- Takes water from a hose that comes up the front of a drone's tank, and turns it down into a pipe beside the hose. The pipe hangs from this part.
- Datum: on the tank's upright front face, at the aircraft's centre line, level with two M3 inserts at x = −20 and x = 31.
- Hose: silicone, 8 mm bore, 12 mm outside, arriving from below at x = −8, 9 mm in front of the face, held by a spring clip 8 mm wide.
- Pipe: PVC, 21.3 mm outside, 15.8 mm bore, axis upright at x = 14, 18 mm in front of the face. Its top end is level with the inserts, and a nozzle hangs on its lower end.
- Flow 2 l/min at 0.5 bar; landings of 15 g.
- Must not weep. Make 2 a year.

The water has to go up, across and down inside one small body. Drilled, that would leave plugged holes; printed from PA12 powder, the passage is closed from the start. A dip in thin epoxy seals the walls.

The hose pushes on a barb 14 mm long, 8 mm thick with a ridge of 8.8, which leaves room for the clip. Its bore is 5.6 mm, so 2 l/min runs at 1.4 m/s and loses little pressure. A 6 mm channel leads across to the space above the pipe.

The pipe is bonded in a socket 12 mm deep with 0.2 mm of glue all round and a chamfered mouth; 2.3 mm of wall surrounds it. Above the socket the space keeps the pipe's own bore, so the pipe's end puts no edge in the flow.

The body is 24 mm high and lies flat on the tank. Two ears, 6 mm thick, take the M3 screws on either side of it, so the hanging pipe can't twist it.

CAD program (CadQuery, mm):

```python
"""Lance head. Leads the water from the hose's barb across into the lance. Origin on the tank's front, at the head's underside."""

import cadquery as cq

M3_CLEAR = 3.4
LEAD_IN = 0.5
BOND = 0.2  # glue gap: on the diameter of a machined seat, on each side of a printed one
TANK = (112, 160)
TANK_Y = -5
WATER_BORE = 6
HOSE_BORE = 8
BARB_L = 14
RISER_Y = -94
RISER_X = -8
HEAD_H = 24
HEAD_EAR = 6
HEAD_SCREWS = [(-20, 12), (31, 12)]
LANCE_AT, LANCE_D, LANCE_BORE, LANCE_SEAT = (14, -103), 21.3, 15.8, 12  # 1/2 inch schedule 40 pipe


def lathe(points):
    """A solid of revolution about z from its (radius, z) outline."""
    return cq.Workplane("XZ").polyline(points).close().revolve(360, (0, 0), (0, 1))


def barb():
    return lathe([(0, 0), (HOSE_BORE / 2, 0), (HOSE_BORE / 2, BARB_L - 4), (HOSE_BORE / 2 + 0.4, BARB_L - 4), (HOSE_BORE / 2 - 0.1, BARB_L), (0, BARB_L)])


wall_y = TANK_Y - TANK[1] / 2
lance, riser = (LANCE_AT[0], LANCE_AT[1] - wall_y), (RISER_X, RISER_Y - wall_y)
cross_z = HEAD_H - 7

body = (
    cq.Workplane("XY")
    .polyline([(riser[0] - 7, 0), (riser[0] - 7, riser[1] - 6), (lance[0] - 4, lance[1] - 10), (lance[0] + 11, lance[1]), (lance[0] + 11, 0)])
    .close()
    .extrude(HEAD_H)
)
boss = cq.Workplane("XY").pushPoints([lance]).circle(LANCE_D / 2 + 2.5).extrude(HEAD_H)
ears = (
    cq.Workplane("XZ")
    .pushPoints([((HEAD_SCREWS[0][0] + HEAD_SCREWS[1][0]) / 2, HEAD_SCREWS[0][1])])
    .slot2D(HEAD_SCREWS[1][0] - HEAD_SCREWS[0][0] + 10, 10)
    .pushPoints(HEAD_SCREWS)
    .circle(M3_CLEAR / 2)
    .extrude(HEAD_EAR)
)
hose_barb = barb().rotate((0, 0, 0), (1, 0, 0), 180).translate((*riser, 0))
head = body.union(boss).union(ears).union(hose_barb)

riser_bore = (
    cq.Workplane("XY", origin=(*riser, -BARB_L))
    .circle(WATER_BORE / 2 - 0.2)
    .extrude(BARB_L + cross_z + 3.5)
)
lance_seat = (
    cq.Workplane("XY", origin=(*lance, 0))
    .circle(LANCE_D / 2 + BOND)
    .extrude(LANCE_SEAT)
)
lance_bore = (
    cq.Workplane("XY", origin=(*lance, 0))
    .circle(LANCE_BORE / 2)
    .extrude(cross_z + 4)
)
head = head.cut(riser_bore).cut(lance_seat).cut(lance_bore)
head = (
    head.edges("%CIRCLE")
    .filter(lambda e: abs(e.radius() - (LANCE_D / 2 + BOND)) < 0.01 and abs(e.Center().z) < 0.01)
    .chamfer(LEAD_IN)
)

way = cq.Vector(*lance) - cq.Vector(*riser)
cross_bore = (
    cq.Workplane(cq.Plane(origin=(*riser, cross_z), xDir=(0, 0, 1), normal=way))
    .circle(WATER_BORE / 2)
    .extrude(way.Length)
)

result = head.cut(cross_bore)
```
